Design the body of a case that houses the computer, radio modem and converter of a rail inspection trolley. It stands on the open load deck in rain and dust.

- Inside lies a mounting plate, 431 × 281 × 5 mm. Plate, case and deck share four M6 screws on a 400 × 220 mm rectangle.
- The lid's underside is 212.7 mm above the deck side of the case. Its foam seal, 446.6 × 296.6 mm outside and 8.8 mm wide, is squeezed to 2.7 mm.
- The electronics give off about 30 W. A 92 mm fan blows in at one end through a filter, and a second filter covers the outlet opposite. Each has four M4 screws on an 82 mm square.
- Seven cables leave through M16 glands on one long side, with 22 mm nuts inside.
- The same side needs a spare opening, shut by a stick-on cover of 54 × 44 mm.
- Three a year.

Three a year suits laser-cut and folded sheet. I use 2 mm 5052-H32, which bends without cracking at an inside radius of 2 mm.

The case is a tray of 445 × 295 mm, 210 mm high. The height puts its rim on the squeezed seal, and the flat floor between the bends leaves 3 mm round the mounting plate. The long walls run the full length and cover the ends of the short ones. That leaves four straight seams with 0.5 mm gaps, and at the foot of each an open notch, 4 mm square and 4 mm high, where the bends end. A bead of sealant closes the seams; it must fill the notches too, or water from the deck gets in.

Both end walls have the same 84 mm opening and four 4.5 mm holes, so air crosses the whole case. The seven gland holes are 16.2 mm, 50 mm apart, which leaves room for a spanner between the nuts. They sit 70 mm up, above the plate.

The spare opening is 34 × 24 mm, so its cover has a 10 mm border to stick to.

The model, in build123d:

```python
"""Computer case."""

from build123d import *

SHEET_T = 2
ENCLOSURE, ENCLOSURE_PILLAR = (445, 295, 210), (200, 110)
FAN_Z, FAN_HOLE, FAN_SCREW = 100, 84, 41
PORT_COVER, PORT_COVER_AT = (54, 44, 3), (-185, 88)
COMPUTER_GLANDS = (-140, -90, -40, 10, 60, 110, 160)
GLAND_Z = 70
CLEAR = {3: 3.4, 4: 4.5, 5: 5.5, 6: 6.6, 8: 9, 10: 11}
UP = (0, 0, 1)
LEFT = (0, 1, 0)
ADD, CUT = Mode.ADD, Mode.SUBTRACT
BOTH = (-1, 1)


def span(size, middle=0):
    return middle - size / 2, middle + size / 2


def corners(x, y):
    return [(i * x, j * y) for i in BOTH for j in BOTH]


def block(x, y, z, mode=ADD):
    with Locations((sum(x) / 2, sum(y) / 2, sum(z) / 2)):
        Box(abs(x[1] - x[0]), abs(y[1] - y[0]), abs(z[1] - z[0]), mode=mode)


def rod(d, at, way, length, mode=ADD):
    add(Solid.make_cylinder(d / 2, length, Plane(at, z_dir=way)), mode=mode)


def hole(d, at, way, depth):
    rod(d, at, way, depth, CUT)


def outline(points, radius=0, plane=Plane.XY):
    """A face through corners (u, v) or (u, v, radius)."""
    face = Face(Wire.make_polygon([p[:2] for p in points]))
    for p in points:
        r = p[2] if len(p) > 2 else radius
        if r:
            face = face.fillet_2d(r, [face.vertices().sort_by_distance((p[0], p[1], 0))[0]])
    return plane.location * (face if face.normal_at().Z > 0 else -face)


def rectangle(u, v, radius=0, plane=Plane.XY):
    return outline([(u[0], v[0]), (u[1], v[0]), (u[1], v[1]), (u[0], v[1])], radius, plane)


def fold(at, way, width, t, wall):
    """A wall folded up from a sheet on z = 0, inside radius t. at: the foot of its outer face; wall: its outline (along, z)."""
    way = Vector(way)
    along = Vector(UP).cross(way)
    axis = Axis(Vector(at) - way * 2 * t + Vector(0, 0, 2 * t), -along)
    revolve(rectangle(span(width), (0, t), 0, Plane(Vector(at) - way * 2 * t, along, way)), axis, 90)
    extrude(outline(wall, 0, Plane(at, along, way)), t, -way)


def upright(width, t, height, radius=0):
    return [(-width / 2, 2 * t), (width / 2, 2 * t), (width / 2, height, radius), (-width / 2, height, radius)]


def folded_tray(length, width, t, long_h, end_h):
    """A floor with four walls; the long walls close the corners."""
    block(span(length - 4 * t), span(width - 4 * t), (0, t))
    for i in BOTH:
        fold((0, i * width / 2, 0), (0, i, 0), length - 4 * t, t, upright(length, t, long_h))
        fold((i * length / 2, 0, 0), (i, 0, 0), width - 4 * t, t, upright(width - 2 * t - 1, t, end_h))


def case_floor(size, pillar):
    folded_tray(*size[:2], SHEET_T, size[2], size[2])  # a bead of sealant closes its four corner seams
    for x, y in corners(*pillar):
        hole(CLEAR[6], (x, y, 0), UP, SHEET_T)


def fan_opening(side):
    x = side * ENCLOSURE[0] / 2
    hole(FAN_HOLE, (x, 0, FAN_Z), (-side, 0, 0), SHEET_T)
    for y, z in corners(FAN_SCREW, FAN_SCREW):
        hole(CLEAR[4], (x, y, FAN_Z + z), (-side, 0, 0), SHEET_T)


with BuildPart() as case:
    case_floor(ENCLOSURE, ENCLOSURE_PILLAR)
    for i in BOTH:
        fan_opening(i)
    for x in COMPUTER_GLANDS:
        hole(16.2, (x, -ENCLOSURE[1] / 2, GLAND_Z), LEFT, SHEET_T)
    spare = [span(size - 20, at) for size, at in zip(PORT_COVER, PORT_COVER_AT)]
    extrude(rectangle(*spare, 3, Plane.XZ.offset(ENCLOSURE[1] / 2)), -SHEET_T, mode=CUT)

result = case.part
```
